This is the top of a toy drone's slide-in battery case. Datum: x from the centre line, y toward the nose, z up; the case's rim is at z 20.5.

- The rim is 1 mm wide round an outline 25 mm wide, from y -55.3 to 6, with 1.5 mm corners. The end wall at the tail slopes inward below the rim. At the nose a notch for the plug's pins, 5.2 mm wide, breaks the rim in the middle.
- A fixed deck lies above at z 21.9.
- A cell, 20 x 45 x 8 mm, must hang clear of the case's floor, its top at z 20.5.
- A battery socket, 7.5 wide and 4 high, stands on pegs at z 14, from y -0.5 to 4.9. Plugging in pushes it toward the tail with up to 5 N. It must not lift either.
- A charge board has its top at z 12.4 and must be held down. Its own socket, centred at (8.65, 0.1), is 2.5 mm high. A lamp at (-6.2, 1.9) must be seen from above.
- Buyers must not be able to open the case.
- Yearly need: 300,000.

Closing the case should also fix everything inside it, so the lid carries the hold-downs and no screws are needed. It is injection moulded in ABS and welded ultrasonically to the case, which keeps buyers away from the cell. Flat on flat doesn't weld reliably, so a ridge 0.3 mm high and 0.6 mm wide at its base runs under the plate's edge, along the middle of the rim, and melts in the weld. It leaves out the notch, where it would have nothing to melt onto.

The plate is 1.2 mm thick and leaves 0.2 mm under the deck. A lip, 1 mm deep with 0.1 mm of play, centres it in the rim and follows the sloping end. The gap beside the lip has room for the melted ridge, 0.1 mm² in section, so the plate can close on the rim. If all of the melt stayed on the rim as a film, the lid would stand 0.1 mm higher and still clear the deck by 0.1 mm. The cell is taped to the flat underside.

Two L-shaped corners reach down to z 15 behind the battery socket. Each takes half of the 5 N at a lever of 4.5 mm. On a web of 1.1 x 3.65 mm that is about 5 MPa. A cross rib ends on the socket's top and stops it lifting.

Two posts hold the charge board: one on the board itself, the other just above its socket. The first stands at (-8.5, 2.1), 0.6 mm from the lip. At (-9, 2.6), nearer the case's corner, the gap would be only 0.1 mm, which leaves the mould a blade of steel too thin to last. A 1.4 mm hole stands over the lamp.

The model, in CadQuery:

```python
"""Battery lid."""

import math
import cadquery as cq

WALL = 1.0
RIB_DRAFT = 0.6
PACK_Y = (-55.3, 6)
PACK_HALF = 12.5
PACK_Z = 10
PACK_LID_Z = 20.5
PACK_TOP = 21.7
PACK_HEEL_Y = -52.6
SOCKET_SIZE, SOCKET_Y = (7.5, 5.4, 4), PACK_Y[1] - WALL - 0.1
CHARGER_Z = 11.6
CHARGE_LAMP = (-6.2, 1.9)
USB_SIZE = (5.4, 7.5, 2.5)
USB_Y = 0.1
PLUG_PIN_Z = 16
BOARD_THICK = 0.8
WELD_RIDGE = (0.3, 0.6)  # height, and width at its base


def tan(degrees):
    return math.tan(math.radians(degrees))


def ring(z, inset=0.0, half=PACK_HALF, y=PACK_Y):
    """The pack's outline at height z, moved inward by inset."""
    return (
        cq.Sketch()
        .rect(2 * (half - inset), y[1] - y[0] - 2 * inset)
        .vertices()
        .fillet(max(1.5 - inset, 0.15))
        .moved(cq.Location((0, (y[0] + y[1]) / 2, z)))
    )


def stack(*rings):
    return cq.Workplane("XY").placeSketch(*rings).loft(ruled=True)


def block(x0, x1, y0, y1, z0, z1):
    return cq.Workplane("XY", origin=(x0, y0, z0)).box(x1 - x0, y1 - y0, z1 - z0, centered=False)


def peg(x, y, d, z0, z1, draft=RIB_DRAFT):
    """A boss, d across at z0, that narrows downward to z1."""
    height = z0 - z1
    return cq.Solid.makeCone(d / 2, d / 2 - height * tan(draft), height, cq.Vector(x, y, z0), cq.Vector(0, 0, -1))


lid = stack(ring(PACK_LID_Z), ring(PACK_TOP, (PACK_TOP - PACK_LID_Z) * tan(10)))

# the lip follows the tray's slanted end
share = 1 / (PACK_LID_Z - PACK_Z)
lip_y = (PACK_Y[0] + (PACK_HEEL_Y - PACK_Y[0]) * share, PACK_Y[1] - 0.1 * share)
lip = stack(
    ring(PACK_LID_Z - 1, WALL + 0.1, PACK_HALF - 0.1 * share, lip_y),
    ring(PACK_LID_Z, WALL + 0.1),
)
lip = lip.cut(cq.Workplane("XY").placeSketch(ring(PACK_LID_Z - 2, 2 * WALL + 0.3)).extrude(2))
lid = lid.union(lip)

# the ridge that melts in the weld, along the middle of the rim and broken at the plug's notch; it is drawn as moulded
height, width = WELD_RIDGE
outer, inner = (WALL - width) / 2, (WALL + width) / 2
ridge = (
    stack(ring(PACK_LID_Z - height, outer + height * tan(43)), ring(PACK_LID_Z, outer))
    .cut(stack(ring(PACK_LID_Z - 2 * height, inner - 2 * height * tan(43)), ring(PACK_LID_Z, inner)))
    .cut(block(-3, 3, 4, 7, PACK_LID_Z - 1, PACK_LID_Z + 1))
)
lid = lid.union(ridge)

# a rib and two corners hold the socket; two posts hold the charger down; its lamp shows through a hole
half, back, foot = SOCKET_SIZE[0] / 2 + 0.05, SOCKET_Y - SOCKET_SIZE[1] - 0.05, PLUG_PIN_Z - 1
lid = lid.union(block(-half - 0.5, half + 0.5, 0.9, 2, PLUG_PIN_Z + SOCKET_SIZE[2] / 2, PACK_LID_Z))


def corner_outline(inset=0.0):
    x0, x1, x2 = 2.4 + inset, half + inset, half + 1.1 - inset
    y0, y1, y2 = back - 1.1 + inset, back - inset, 2 - inset
    return [(x0, y0), (x2, y0), (x2, y2), (x1, y2), (x1, y1), (x0, y1)]


corner = (
    cq.Workplane("XY", origin=(0, 0, foot))
    .polyline(corner_outline((PACK_LID_Z - foot) * tan(RIB_DRAFT)))
    .close()
    .workplane(offset=PACK_LID_Z - foot)
    .polyline(corner_outline())
    .close()
    .loft(ruled=True)
)
lid = lid.union(corner).union(corner.mirror("YZ"))

lid = lid.union(cq.Workplane(obj=peg(-8.5, 2.1, 2, PACK_LID_Z, CHARGER_Z + BOARD_THICK)))
lid = lid.union(cq.Workplane(obj=peg(8.4, USB_Y, 2, PACK_LID_Z, CHARGER_Z + BOARD_THICK + USB_SIZE[2] + 0.05)))

lamp = cq.Workplane("XY", origin=(*CHARGE_LAMP, PACK_LID_Z)).circle(1.4 / 2).extrude(PACK_TOP - PACK_LID_Z)
result = lid.cut(lamp)
```
